Behind the rear bearing of a hollow joint motor, one part must clamp the bearings' inner rings and carry the magnetic ring that reads position. Needed: 1,000 a year.

Datum: rear face of the rear inner ring, mm rearward.
- Inner ring: 25 bore, 28.4 outside. Shield and outer ring must not be touched.
- Shaft: 24.98 journal to 2.4, then M23 x 0.5 from 3.7 to 6.6, its last 0.5 chamfered. Bearing widths and play can bring the part up to 0.58 nearer the journal's end.
- Clamping force: 130 to 260 N.
- Magnetic ring: 28 H7 bore, 44.5 outside, 1.2 thick, front face at 4.7, within 0.06 of the axis.
- A circuit board begins at 7.2; its sensor reaches to 6.3, beyond radius 14.8.
- The workshop must be able to undo the part with the magnetic ring in place.

Clamping is easy here; running true is the hard part, and a thread alone centres poorly. So a 25 mm H6 pilot on the journal does the centring. Pilot, thread and magnetic ring seat are turned in one chucking from aluminium 6061-T6, which is light and not magnetic.

- The nose is 28 mm outside, so it presses on the inner ring only.
- The pilot ends at 3.1 mm, 0.7 mm clear of the journal's end, more than the 0.58 mm that tolerances can take.
- 0.7 N m on the thread gives about 0.7 / (0.2 × 0.023) = 150 N. Thread lock of medium strength keeps the part from working loose: one turn back, 0.5 mm, would take the magnetic ring into the sensor, 0.4 mm away. A spanner still undoes it.
- A 38 mm flange, 1 mm thick, supports the magnetic ring at 4.7 mm. The 27.98 mm h6 hub centres it with room for adhesive.
- The hub ends at 6.6 mm, 0.7 mm beyond the magnetic ring and 0.6 mm short of the board. Four slots in its end, 3 mm wide, take a tubular spanner.

The part in CadQuery (millimetres):

```python
"""Lock ring. Preloads the bearings and carries the encoder ring; z = 0 is its nose."""

import cadquery as cq

CAP_RIM = 3.5
RING_LENGTH = 20.5
RUNNING_GAP = 0.4
BASE_LENGTH = 9.6
SEAM = 0.15  # chamfer on each side of a seam
LEAD_IN = 0.3
RING_END = CAP_RIM + RING_LENGTH
BASE_FRONT = RING_END + RUNNING_GAP
BASE_REAR = BASE_FRONT + BASE_LENGTH
BEARING_BORE = 25
BEARING_W = 7
REAR_BEARING = 18.6
LOCK_FRONT = REAR_BEARING + BEARING_W  # the lock ring bears on the rear inner ring alone
JOURNAL_END = 28
LOCK_THREAD = 23
LOCK_END = 32.2
LOCK_PILOT_D, LOCK_NOSE_D = BEARING_BORE, 28
LOCK_TAKE_UP = 0.7  # clear of the journal's end, for the bearings' widths and play
LOCK_PILOT = JOURNAL_END + LOCK_TAKE_UP - LOCK_FRONT
LOCK_FLANGE_D, LOCK_FLANGE_T = 38, 1
SPANNER_SLOTS, SPANNER_W, SPANNER_DEPTH = 4, 3, 1.2
SENSOR_H = 0.9
ENCODER_BORE = 28
ENCODER_T = 1.2
ENCODER_GAP = 0.4
LOCK_HUB_D = ENCODER_BORE - 0.02  # room for adhesive
BOARD_REAR, BOARD_T = BASE_REAR, 1.2
BOARD_FRONT = BOARD_REAR - BOARD_T
ENCODER_REAR = BOARD_FRONT - SENSOR_H - ENCODER_GAP
ENCODER_FRONT = ENCODER_REAR - ENCODER_T


def turned(outline):
    """The solid of an outline of (radius, z) points."""
    return cq.Workplane("XZ").polyline(outline).close().revolve(360, (0, 0), (0, 1))


seat, end = ENCODER_FRONT - LOCK_FRONT, LOCK_END - LOCK_FRONT
pilot, thread, hub, flange = LOCK_PILOT_D / 2, LOCK_THREAD / 2, LOCK_HUB_D / 2, LOCK_FLANGE_D / 2
ring = turned([
    (pilot + LEAD_IN, 0), (LOCK_NOSE_D / 2, 0), (LOCK_NOSE_D / 2, seat - LOCK_FLANGE_T), (flange - SEAM, seat - LOCK_FLANGE_T),
    (flange, seat - LOCK_FLANGE_T + SEAM), (flange, seat), (hub, seat), (hub, end - LEAD_IN), (hub - LEAD_IN, end),
    (thread, end), (thread, LOCK_PILOT), (pilot, LOCK_PILOT), (pilot, LEAD_IN)])

# for a tubular spanner, which reaches them with the encoder ring on
slots = (
    cq.Workplane("XY", origin=(0, 0, end))
    .polarArray(hub, 0, 360, SPANNER_SLOTS)
    .rect(2 * SPANNER_W, SPANNER_W)
    .extrude(-SPANNER_DEPTH)
)

result = ring.cut(slots)
```
